- A robot's wrist brake stops a hardened steel star on the motor shaft. The star must then slip on the shaft, so that the gear survives the blow.
- This part lies on either side of the star and gives it a friction face. It must turn with the shaft, so that slip happens only at the star.
- Shaft: 22 mm diameter, with two flats 21 mm apart.
- Star: its ring is 22.2 mm inside and 30 mm outside.
- A disc spring presses the stack with 190 N. The clutch should slip at about 1 N m, half of it on each face.
- Stops come from up to 3030 rpm; the space is dry.
- Two go in each of three joints: 24,000 a year.

Steel on steel could seize when it slips dry, so the washer is phosphor bronze against the hardened star. With a friction of 0.2 and a mean radius of 13 mm, 190 N × 0.2 × 2 × 13 mm gives 1.0 N m, as asked.

The outside is 30 mm, to use the star's whole ring. That keeps the pressure at about 0.6 MPa. The bore is 22.1 mm with two flats 21.1 mm apart, so the shaft's flats carry it round, while 0.05 mm of play a side lets it slide under the spring.

At 1 mm thick it is a plain blank. A compound die cuts bore and outline in one stroke, which suits 24,000 a year, and tumbling removes burrs that would score the star.

CAD program (build123d, mm):

```python
"""Small friction washer."""

import math
from dataclasses import dataclass
from build123d import *

WRIST_LENGTH = 119.85
CIRCLIP = {18: (1.2, 17, 3.9, 2.4), 22: (1.2, 21, 4.2, 2.8), 28: (1.5, 26.6, 4.7, 3.2), 30: (1.5, 28.6, 5, 3.5), 35: (1.5, 33, 5.6, 3.9)}  # DIN 471: thickness, groove, lug, back
BEARING_WIDTH, BEARING_SECTION = 7, 6  # series 68
EDGE_BREAK = 0.3
TUBE_BOSS_H = 4
SEAL_WIDTH = 4
HUB_LIP = 1.5
PLATE_T = 5
STAR_T = 1.6
STAR_DROP = 7
FRICTION_T, FRICTION_W, FRICTION_PLAY, SPRING_CONE = 1, 4, 0.05, 0.3  # the cone that the disc spring keeps when fitted
BOARD_T = 1.6
BOARD_POST = 8
COVER_POST = 18
COVER_T = 1.5
RING_LIFT = 8
TUBE_RACE_W = 4
ENCODER_HUB_H = 6
ROW_SOCKETS = BUS_TUBE, BUS_PORT, POWER_PORT, POWER_TUBE, MOTOR = "J1", "J2", "J3", "J4", "J5"  # wires come through the side port or the cable tube
SOCKET_INSET = 6
RATIO, GEAR_EFFICIENCY = 101, 0.75
RIM_INSET = 10.8
NECK = 5.5
SPIGOT = 3
BAND_SUNK = 1.3
WRIST_SPIGOT = 8
WRIST_GAP = 0.5


@dataclass(frozen=True)
class Size:
    """A joint module. Its origin is where its axis (z, toward the lid) meets that of its side port (x)."""
    name: str
    r: float  # housing
    out: float  # output face, below the origin
    port: float  # port face
    rim: float  # the lid's slanted rim, at the axis
    slant: float
    top: float  # the lid's crown
    blend: float
    lid_round: float
    posts: int  # lid screws
    post_r: float
    top_post: float
    clamped: bool
    wall: float
    neck_wall: float  # behind a seam
    spigot_r: float
    flange_t: float
    frame: int  # strain wave gear
    gear_r: float
    gear_bolt_r: float
    gear_screws: int
    brim_r: float
    spline_r: float
    spline_bolt_r: float
    spline_t: float
    bearing_t: float
    brim_t: float
    screw: int
    gear_screw_l: int
    output_screw_l: int
    web: float
    motor_r: float
    stack: float
    end_turns: float
    rotor_r: float
    rotor_d: float  # seats on the motor shaft
    journal_d: int
    cam_d: int
    brake_d: int
    brake_sheet: float  # the disc spring, which lets the brake slip above the peak torque, and below what the gear bears for a moment
    brake_free: float  # its free height
    pin_r: float
    pin_angle: float
    plate: float  # the bearing plate's underside
    plate_screws: int
    plate_screw: int
    cover_r: float
    bundle_d: float  # supply, bus and stop wires
    socket_row: tuple  # y of the sockets along the board's flat edge
    brake_socket: tuple
    encoder_socket: tuple
    motor_nm: float
    nm_per_amp: float  # rms; it makes 41.5 V between its leads at top speed
    rated_nm: float
    peak_nm: float
    speed: float

    face = property(lambda j: -j.out)
    end = property(lambda j: j.face + (NECK if j.clamped else WRIST_GAP))
    port_r = property(lambda j: j.r - 0.5)
    seat_r = property(lambda j: j.r - BAND_SUNK)
    tip_r = property(lambda j: j.seat_r - RIM_INSET)
    spline = property(lambda j: j.face + j.flange_t)
    bearing = property(lambda j: j.spline + j.spline_t + 0.5)
    brim = property(lambda j: j.bearing + j.bearing_t)
    gear_seat = property(lambda j: j.brim + j.brim_t)
    flex_r = property(lambda j: j.frame * 2.54 / 2)
    floor = property(lambda j: j.gear_seat + j.web)
    front = property(lambda j: j.floor - BEARING_WIDTH)
    seal = property(lambda j: j.front - HUB_LIP - SEAL_WIDTH)
    journal_r = property(lambda j: j.journal_d / 2)
    race_r = property(lambda j: j.journal_r + BEARING_SECTION)
    cam = property(lambda j: j.spline + 4.5)
    cam_top = property(lambda j: j.bearing + 5)
    cam_flat = property(lambda j: j.cam_d / 2 - 0.8)
    stator = property(lambda j: j.floor + 1 + j.end_turns)
    barrel_r = property(lambda j: j.motor_r + j.wall)
    star = property(lambda j: j.plate - STAR_DROP)
    brake_fitted = property(lambda j: j.brake_sheet + SPRING_CONE)
    brake_clip = property(lambda j: j.star + STAR_T + FRICTION_T + j.brake_fitted)
    brake_flat = property(lambda j: CIRCLIP[j.brake_d][1] / 2)
    rear = property(lambda j: j.plate + 1)
    plate_bolt_r = property(lambda j: j.motor_r + j.plate_screw + 1)
    plate_r = property(lambda j: j.post_r + 3.6)
    edge_x = property(lambda j: max(j.barrel_r, round(j.post_r * math.cos(math.pi / j.posts) + 4.5)))
    board = property(lambda j: j.plate + PLATE_T + BOARD_POST)
    board_top = property(lambda j: j.board + BOARD_T)
    cover = property(lambda j: j.board_top + COVER_POST)
    ring = property(lambda j: j.board_top + RING_LIFT)
    tube_top = property(lambda j: j.cover - ENCODER_HUB_H + TUBE_RACE_W + EDGE_BREAK)
    lid_seat = property(lambda j: j.cover + COVER_T + j.top_post)
    spigot = property(lambda j: SPIGOT if j.clamped else WRIST_SPIGOT)
    nose = property(lambda j: j.face - j.spigot)
    wire_mouth = property(lambda j: j.nose - (0 if j.clamped else TUBE_BOSS_H))
    output_seat = property(lambda j: (j.face if j.clamped else j.nose) + j.screw + 0.3)
    lead_z = property(lambda j: j.stator + j.stack + j.end_turns / 3)
    amps = property(lambda j: round(j.rated_nm / (RATIO * GEAR_EFFICIENCY * j.nm_per_amp), 1))
    sockets = property(lambda j: {ref: (j.edge_x - SOCKET_INSET, y) for ref, y in zip(ROW_SOCKETS, j.socket_row)})


SMALL = Size("Small", r=45, out=62, port=WRIST_LENGTH - 62, rim=29, slant=22, top=55, blend=8, lid_round=7, posts=3, post_r=37, top_post=7, clamped=False,
             wall=3.5, neck_wall=3.5, spigot_r=37, flange_t=0, frame=17, gear_r=40, gear_bolt_r=37, gear_screws=12, brim_r=33, spline_r=30, spline_bolt_r=27, spline_t=7.5,
             bearing_t=17.5, brim_t=3, screw=3, gear_screw_l=25, output_screw_l=20, web=4, motor_r=30, stack=16, end_turns=4.5, rotor_r=19,
             rotor_d=27, journal_d=20, cam_d=18, brake_d=22, brake_sheet=0.5, brake_free=1.2, pin_r=25, pin_angle=240, plate=5, plate_screws=4, plate_screw=3, cover_r=22,
             bundle_d=2.8, socket_row=(-19.5, -13, -5, 4.2, 15.5), brake_socket=(-2, -34), encoder_socket=(-27, 20), motor_nm=0.8, nm_per_amp=0.16, rated_nm=49, peak_nm=56, speed=180)
BOTTOM = (Align.CENTER, Align.CENTER, Align.MIN)
j = SMALL

with BuildPart() as part:
    Cylinder(j.brake_d / 2 + FRICTION_W, FRICTION_T, align=BOTTOM)
    with BuildSketch():
        Circle(j.brake_d / 2 + FRICTION_PLAY)
        Rectangle(2 * (j.brake_flat + FRICTION_PLAY), 2 * j.brake_d, mode=Mode.INTERSECT)
    extrude(amount=FRICTION_T, mode=Mode.SUBTRACT)

result = part.part
```
